A robot arm keeps its position count with six small lithium cells on a circuit board. The board comes out of the connector box as a drawer, fixed to the inside of a hatch. This part joins board and hatch.

Datum: the hatch's inner face and its centre.

- Hatch: two M3 threads, 110 mm apart on the centre line.
- Opening to pass through: 138 wide, 36 high, centred on the hatch. The box's back wall is 128 mm in.
- Board: 130 × 86 × 1.6 mm, level, four M3 holes on 120 × 76, on pressed-in spacers that need 4.2 mm holes and hold it 8 mm above their foot. Cells rise 16.2 mm above the board.
- Load: under 0.3 kg, plus handling when the cells are changed.
- Dry, closed space; 400 a year.

One bent sheet does it: a level shelf and an upright leg against the hatch. I cut it by laser from 1.52 mm DC01, bend it once and zinc it; no tool has to be made.

The height decides the layout. From the shelf's underside to the top of the cells is 8 + 1.6 + 16.2 = 25.8 mm. With the underside 15 mm below the hatch's centre, the stack ends 10.8 mm above it, inside the ±18 mm opening. The leg's two 3.4 mm holes therefore sit 15 mm up, and the leg is 22 mm high.

The shelf is 132 mm wide, which leaves 3 mm on each side of the opening and covers the board's edges by 1 mm. It is 112 mm long, 16 mm short of the back wall. The board starts 23 mm from the hatch, clear of the bend and the screw heads.

The model, in build123d:

```python
"""Battery tray. The shelf lies on z = 0 and runs along +y; its leg stands against y = 0."""

from build123d import *

CLEAR = {3: 3.4, 4: 4.5, 5: 5.5, 6: 6.6, 8: 9, 10: 11, 12: 13.5}


def on(way, level, a=0, b=0):
    """The plane that faces `way` at `level`; a, b are the other two coordinates of its origin, in the order x, y, z."""
    sign = 1 if way[0] == "+" else -1
    origin, x_dir, z_dir = {"X": ((level, a, b), (0, 1, 0), (sign, 0, 0)),
                            "Y": ((a, level, b), (1, 0, 0), (0, sign, 0)),
                            "Z": ((a, b, level), (1, 0, 0), (0, 0, sign))}[way[1]]
    return Plane(origin, x_dir, z_dir)


def corners(w, h):
    return [(w / 2, h / 2), (-w / 2, h / 2), (-w / 2, -h / 2), (w / 2, -h / 2)]


def pair(w):
    return [(-w / 2, 0), (w / 2, 0)]


TRAY_T, TRAY_W, TRAY_LENGTH, TRAY_LEG, TRAY_Y, TRAY_BOLTS = 1.52, 132, 112, 22, -15, pair(110)
BOARD_HOLES = corners(120, 76)
BOARD_Y = 66
TRAY_HOLES = [(x, BOARD_Y + y) for x, y in BOARD_HOLES]
STANDOFF_HOLE = 4.2

with BuildPart() as tray:
    with BuildSketch(Plane.YZ) as section:
        Polygon((0, 0), (TRAY_LENGTH, 0), (TRAY_LENGTH, TRAY_T), (TRAY_T, TRAY_T), (TRAY_T, TRAY_LEG), (0, TRAY_LEG), align=None)
        fillet(section.vertices().sort_by_distance((TRAY_T, TRAY_T, 0))[0], TRAY_T)
        fillet(section.vertices().sort_by_distance((0, 0, 0))[0], 2 * TRAY_T)
    extrude(amount=TRAY_W / 2, both=True)
    with Locations(*TRAY_HOLES):
        Hole(STANDOFF_HOLE / 2)
    with Locations(*[on("-Y", 0, x, y - TRAY_Y) for x, y in TRAY_BOLTS]):
        Hole(CLEAR[3] / 2, 2 * TRAY_T)

result = tray.part
```
